This is the shaft that turns a servo's arm. z is in mm from the servo's underside, on the shaft's axis.

- Ball bearings: 4×9×2.5 from z 16; 6×12×3 from z 28.4. The upper one comes off with the cover, whose Ø6.1 hole round the shaft, z 31.55–32.5, is greased to keep dust out.
- Driving pinion: 12 teeth, module 0.4, 25°, shift +0.3, z 21.05–25.25, 8.6 away; ratio 31:12. A wheel of Ø10.02 turns on the same axis from z 25.25 up.
- Arm: standard 25-tooth spline, Ø5.9 over tips, Ø5.4 at roots, above the case's boss at z 32.5; M3×6 screw.
- Potentiometer: shaft Ø2, flat 0.6 from axis, its corners rounded to R0.52, z 15.8–17.9.
- Stop in the deck: 126° wide, radius 4.65–6, z 18.6–20.9; travel ends at ±105°.

Load: 1.96 N·m, with 98 N sideways at z 35.45. Room round the gear: radius 6.6. Dusty air. 5,000 a year.

Gear, stop, journals and spline all see full load at stall, so I make them one piece of 16MnCr5. It is turned from both ends, the spline rolled, the dog and socket milled, the teeth hobbed, then hardened and ground.

The wheel has 31 teeth, 12.96 mm over the tips, and a 3.95 mm face. Above it a 6.9 mm collar passes the neighbouring wheel by 0.14 mm and ends 0.1 mm below the upper bearing as end play. Both journals are 0.005 mm under size, so the cover lifts off.

The dog is 24° wide and reaches a radius of 5.5 mm. With 63° of stop on each side of the far point, it meets the deck at 105°.

The spline is 3.3 mm long, tapped M3 for 6 mm and drilled on to 15.5 mm for lightness. Its neck, 5.3 mm outside, sees about 75 MPa in torsion. The potentiometer's socket has one flat and a conical lead-in, so it fits only one way.

The part in CadQuery (millimetres):

```python
"""Output gear. Drawn at neutral: the dog and the socket's flat lie toward +x, and the potentiometer is at the middle of its track."""

from math import acos, cos, pi, radians, sin, tan
import cadquery as cq

WIDTH = 15
LEAD_IN = 0.2
M3 = 3
M3_PITCH = 0.5
HORN_THREAD = (6, 15.5)
MODULE = (0.3, 0.3, 0.3, 0.3, 0.4)
WHEEL_TEETH = (18, 35, 35, 32, 31)
PRESSURE_ANGLE, SHIFT = 25, 0.3  # the shift is plus on each pinion and minus on its wheel
BACKLASH = (0.015, 0.015, 0.015, 0.01, 0.01)  # taken off each gear's teeth; the last two pairs are matched on a rolling tester
FACE = {1: 1.3, 2: 1.4, 3: 1.4, 4: 2.7, 5: 3.95}
END_PLAY = 0.05
PRESS = 0.02
SEAT_LEAD_IN = 0.1
LOWER_BEARING, UPPER_BEARING = (4, 9, 2.5), (6, 12, 3)  # L-940 and MR126: bore, outside, width
LOWER_SEAT = 16
UPPER_SEAT = 31.4
OUTPUT_WHEEL_Z, SHANK_D, COLLAR_D, ROOT_FILLET = 21.1, 5, 6.9, 0.3
JOURNAL_D = (LOWER_BEARING[0] - 0.005, UPPER_BEARING[0] - 0.005)  # g5: both slide in, so that the cover lifts off
COLLAR_TOP, JOURNAL_TOP = UPPER_SEAT - UPPER_BEARING[2] - 2 * END_PLAY, 32.3  # end play under the upper bearing
SPLINE_TEETH, SPLINE_D, SPLINE_ROOT, SPLINE_LAND = 25, 5.9, 5.4, 0.12  # standard 25-tooth servo spline, with V serrations
SPLINE_Z, SPLINE_TOP, SPLINE_RELIEF = 32.8, 36.1, 5.3  # takes horns with sockets to 3.5 deep
KEY_D, KEY_FLAT, KEY_CORNER, SOCKET_DEPTH = 2, 0.6, 0.52, 2.2  # the potentiometer's shaft has one flat, and enters one way only
DOG_Z, DOG_R, DOG_HALF_ANGLE, DOG_FILLET = 18.8, 5.5, 12, 1.25  # meets the ends of its way in the deck 105 degrees from neutral


def turned(points):
    """A section of (radius, z) points, revolved about z."""
    return cq.Workplane("XZ").polyline(points).close().revolve(360, (0, 0, 0), (0, 1, 0))


def blind_hole(d, core, depth, drilled, point=0.3):
    """A tapped or reamed blind hole that runs down from z = 0."""
    return turned([(0, 0), (d / 2, 0), (d / 2, -depth), (core / 2, -depth), (core / 2, -drilled), (0, -drilled - point * core)])


def polar(r, angle):
    return r * cos(angle), r * sin(angle)


def tip_d(module, teeth, shift, addendum):
    return module * (teeth + 2 * addendum + 2 * shift)


def flank(module, teeth, shift, thin, foot, tip, points=5):
    """One involute flank between two diameters, as (radius, angle from the tooth's middle)."""
    a, pitch_r = radians(PRESSURE_ANGLE), module * teeth / 2
    base_r = pitch_r * cos(a)
    at_base = (module * (pi / 2 + 2 * shift * tan(a)) - thin) / (2 * pitch_r) + tan(a) - a
    radii = [(foot + (tip - foot) * k / (points - 1)) / 2 for k in range(points)]
    rolls = [acos(min(base_r / r, 1)) for r in radii]
    return [(r, at_base - tan(roll) + roll) for r, roll in zip(radii, rolls)]


def toothed(teeth, side, root):
    """The outline of a gear with that flank and root diameter; one tooth points along +x."""
    (foot_r, foot_a), (tip_r, tip_a), pitch = side[0], side[-1], 2 * pi / teeth
    outline = cq.Workplane("XY").moveTo(*polar(foot_r, -foot_a))
    for middle in (k * pitch for k in range(teeth)):
        outline = (
            outline
            .spline([polar(r, middle - a) for r, a in side[1:]], includeCurrent=True)
            .threePointArc(polar(tip_r, middle), polar(tip_r, middle + tip_a))
            .spline([polar(r, middle + a) for r, a in side[-2::-1]], includeCurrent=True)
            .threePointArc(polar(root / 2, middle + pitch / 2), polar(foot_r, middle + pitch - foot_a))
        )
    return outline.close()


def wheel_data(k):
    return MODULE[k - 1], WHEEL_TEETH[k - 1], -SHIFT, 1, BACKLASH[k - 1]


def gear_outline(module, teeth, shift, addendum, thin):
    """Involute teeth with rounded roots."""
    root, tip = module * (teeth - 2.5 + 2 * shift), tip_d(module, teeth, shift, addendum)
    return toothed(teeth, flank(module, teeth, shift, thin, root + module / 2, tip), root)


def spline_outline():
    """The serrations of the output."""
    tip, root, pitch = SPLINE_D / 2, SPLINE_ROOT / 2, 2 * pi / SPLINE_TEETH
    land = SPLINE_LAND / SPLINE_D
    tooth = [(root, land - pitch / 2), (tip, -land), (tip, land), (root, pitch / 2 - land)]
    return cq.Workplane("XY").polyline([polar(r, n * pitch + a) for n in range(SPLINE_TEETH) for r, a in tooth]).close()


def key_outline(press=0):
    """The section of the potentiometer shaft's end, or of a socket that is tight on it."""
    return (
        cq.Sketch()
        .circle((KEY_D - press) / 2)
        .push([(KEY_FLAT - press / 2 + KEY_D / 2, 0)])
        .rect(KEY_D, KEY_D, mode="s")
        .reset()
        .vertices()
        .fillet(KEY_CORNER)
        .reset()
    )


def dog_outline():
    """The output gear's shank with its stop dog."""
    wedge = [(0, 0), *[polar(WIDTH, radians(a)) for a in (-DOG_HALF_ANGLE, DOG_HALF_ANGLE)], (0, 0)]
    return (
        cq.Sketch()
        .circle(DOG_R)
        .polygon(wedge, mode="i")
        .circle(SHANK_D / 2)
        .clean()
        .reset()
        .vertices("<X")
        .fillet(DOG_FILLET)
        .reset()
    )


lower, upper, shoulder = JOURNAL_D[0] / 2, JOURNAL_D[1] / 2, LOWER_SEAT + LOWER_BEARING[2]
wheel_top = OUTPUT_WHEEL_Z + FACE[5]

gear = turned([
    (0, LOWER_SEAT), (lower - LEAD_IN, LOWER_SEAT), (lower, LOWER_SEAT + LEAD_IN), (lower, shoulder),
    (SHANK_D / 2, shoulder), (SHANK_D / 2, OUTPUT_WHEEL_Z), (COLLAR_D / 2, OUTPUT_WHEEL_Z), (COLLAR_D / 2, COLLAR_TOP),
    (upper, COLLAR_TOP), (upper, JOURNAL_TOP - SEAT_LEAD_IN), (upper - SEAT_LEAD_IN, JOURNAL_TOP),
    (SPLINE_RELIEF / 2, JOURNAL_TOP), (SPLINE_RELIEF / 2, SPLINE_Z), (0, SPLINE_Z)])
wheel = gear_outline(*wheel_data(5)).extrude(FACE[5]).translate((0, 0, OUTPUT_WHEEL_Z))
collar_root = cq.selectors.BoxSelector((-1, -1, wheel_top - 0.01), (1, 1, wheel_top + 0.01))
gear = gear.union(wheel).edges(collar_root).fillet(ROOT_FILLET)

dog = cq.Workplane("XY", origin=(0, 0, DOG_Z)).placeSketch(dog_outline()).extrude(OUTPUT_WHEEL_Z - DOG_Z)
serrations = spline_outline().extrude(SPLINE_TOP - SPLINE_Z).translate((0, 0, SPLINE_Z))
gear = gear.union(dog).union(serrations)

tip, lead = SPLINE_D / 2, 2 * LEAD_IN
gear = gear.cut(turned([(tip - lead, SPLINE_TOP), (tip + lead, SPLINE_TOP - 2 * lead), (tip + lead, SPLINE_TOP)]))
gear = gear.cut(blind_hole(M3, M3 - M3_PITCH, *HORN_THREAD, 0.18).translate((0, 0, SPLINE_TOP)))

socket = cq.Workplane("XY", origin=(0, 0, LOWER_SEAT)).placeSketch(key_outline(PRESS)).extrude(SOCKET_DEPTH)
mouth = KEY_D / 2 + LEAD_IN
gear = gear.cut(socket).cut(turned([(0, LOWER_SEAT), (mouth, LOWER_SEAT), (0, LOWER_SEAT + mouth)]))

result = gear
```
